A servo's speed sensor is driven from its clutch rotor, and this gear makes the link. It sits on the rotor's 11.98 mm hub. All distances run forward from the hub's rear end.

A fixed coil housing begins at 7.5 mm, and a fixed bracket stands 1 mm behind the end. At 4.7 mm an M3 set screw in the rotor grips the motor shaft and stands 0.5 mm out of the hub; it is put in, and must be reached with a key, once the gear is on. The mating pinion has 28 teeth, module 0.5, lies 27 mm away and spans from 3.25 mm to 0.25 mm past the end. A fixed post leaves a radius of 23 mm free.

The gear turns at up to 213 rpm both ways and carries almost no load, but any slip would falsify the rate signal. 300 a year, in a dry, vibrating case.

Centres of 27 mm with 28 teeth on the pinion give 80 teeth here and 41 mm over the tips, well inside the post. With so little load, brass is enough: C360, turned from bar and hobbed.

The gear ends level with the rotor and is 7.3 mm long, which leaves 0.2 mm to the coil housing. Its toothed rim is 3 mm wide and lies within the pinion's face. The other 4.3 mm is a 20 mm hub with 4 mm of wall, enough thread for an M2.5 × 4 set screw that locks the gear to the rotor.

Opposite that screw a 3.2 mm hole lines up with the rotor's own set screw, so the screw and its key pass through and the motor can be fitted or removed with the gear in place.

CAD program (FreeCAD, mm):

```python
"""Tach gear. z runs rearward from the front of its hub, which lies 7.3 mm ahead of the rotor's rear end.
Its own set screw is on +x; the hole for the rotor's is opposite."""

import math
import FreeCAD as App
import Part
from FreeCAD import Vector

FINE_MODULE = 0.5
TACH_GEAR_TEETH = 80
BACKLASH = 0.04


def polar(radius, angle):
    return Vector(radius * math.cos(math.radians(angle)), radius * math.sin(math.radians(angle)), 0)


ORIGIN = Vector(0, 0, 0)
AXIS = Vector(0, 0, 1)
FIRST_PINION_Y = 15
FIRST_PINION_FACE = 7
FIRST_PINION_END = FIRST_PINION_Y + FIRST_PINION_FACE
OLDHAM_T = 6
OLDHAM_GAP = 0.3
TENON_Y = FIRST_PINION_END + 0.3
OLDHAM_Y = TENON_Y + OLDHAM_GAP
CLUTCH_Y = OLDHAM_Y + OLDHAM_T + OLDHAM_GAP
ARMATURE_L = 3.6
ROTOR_Y = CLUTCH_Y + ARMATURE_L
ROTOR_HUB_D, ROTOR_L, ROTOR_SCREW_Z = 12, 23, 18.3
TACH_GEAR_HUB_D, TACH_GEAR_HUB_L, TACH_FACE, KEY_HOLE_D = 20, 4.3, 3, 3.2  # the rotor's set screw is reached through the gear's hub
TACH_GEAR_Y = ROTOR_Y + ROTOR_L - TACH_FACE - TACH_GEAR_HUB_L
TACH_GEAR_SCREW_Z = ROTOR_Y + ROTOR_SCREW_Z - TACH_GEAR_Y


def broken(profile):
    """The (diameter, z) corners of a turned profile; a third number chamfers its corner."""
    points = []
    for k, (d, z, *edge) in enumerate(profile):
        if not edge:
            points.append((d, z))
            continue
        for other in (profile[k - 1], profile[(k + 1) % len(profile)]):
            share = edge[0] / math.hypot((other[0] - d) / 2, other[1] - z)
            points.append((d + share * (other[0] - d), z + share * (other[1] - z)))
    return points


def half_section(profile):
    corners = [Vector(d / 2, 0, z) for d, z in broken(profile)]
    return Part.Face(Part.makePolygon(corners + corners[:1]))


def tip_d(module, teeth):
    return module * (teeth + 2)


def tooth_gaps(module, teeth, z, face, backlash=BACKLASH):
    """What the hob takes out of a blank: 20 degree involute gaps, with a tooth on +x."""
    base, root = module * teeth / 2 * math.cos(math.radians(20)), module * (teeth / 2 - 1.25)

    def involute(r):
        a = math.acos(base / r)
        return math.tan(a) - a

    def half(r):
        return math.degrees((math.pi * module / 2 + backlash) / (module * teeth) + involute(r) - involute(module * teeth / 2))

    out = tip_d(module, teeth) / 2 + 0.02
    flank = [root, (2 * root + out) / 3, out]
    left = [polar(r, half(r)) for r in flank]
    right = [polar(r, -half(r)) for r in flank]
    point = Vector(out + 0.3, 0, 0)
    outline = Part.Wire([
        Part.Arc(*left).toShape(),
        Part.LineSegment(left[-1], point).toShape(),
        Part.LineSegment(point, right[-1]).toShape(),
        Part.Arc(*reversed(right)).toShape(),
        Part.LineSegment(right[0], left[0]).toShape(),
    ])
    gap = Part.Face(outline).extrude(Vector(0, 0, face))
    gap.translate(Vector(0, 0, z))
    return [gap.rotated(ORIGIN, AXIS, (k + 0.5) * 360 / teeth) for k in range(teeth)]


def hubbed(bore_d, hub_d, hub_l, d, face):
    return [(bore_d, 0, 0.3), (hub_d, 0, 0.3), (hub_d, hub_l), (d, hub_l, 0.2), (d, hub_l + face, 0.2), (bore_d, hub_l + face, 0.3)]


TACH_GEAR = hubbed(ROTOR_HUB_D, TACH_GEAR_HUB_D, TACH_GEAR_HUB_L, tip_d(FINE_MODULE, TACH_GEAR_TEETH), TACH_FACE)

# the seam of the turned blank falls in a tooth gap, clear of the screw holes
section = half_section(TACH_GEAR).rotated(ORIGIN, AXIS, 20.5 * 360 / TACH_GEAR_TEETH)
gear = section.revolve(ORIGIN, AXIS, 360)
gear = gear.cut(tooth_gaps(FINE_MODULE, TACH_GEAR_TEETH, TACH_GEAR_HUB_L, TACH_FACE))
for angle, d in ((0, 2.5), (180, KEY_HOLE_D)):
    gear = gear.cut(Part.makeCylinder(d / 2, TACH_GEAR_HUB_D, Vector(0, 0, TACH_GEAR_SCREW_Z), polar(1, angle)))

result = gear
Part.show(result)
```
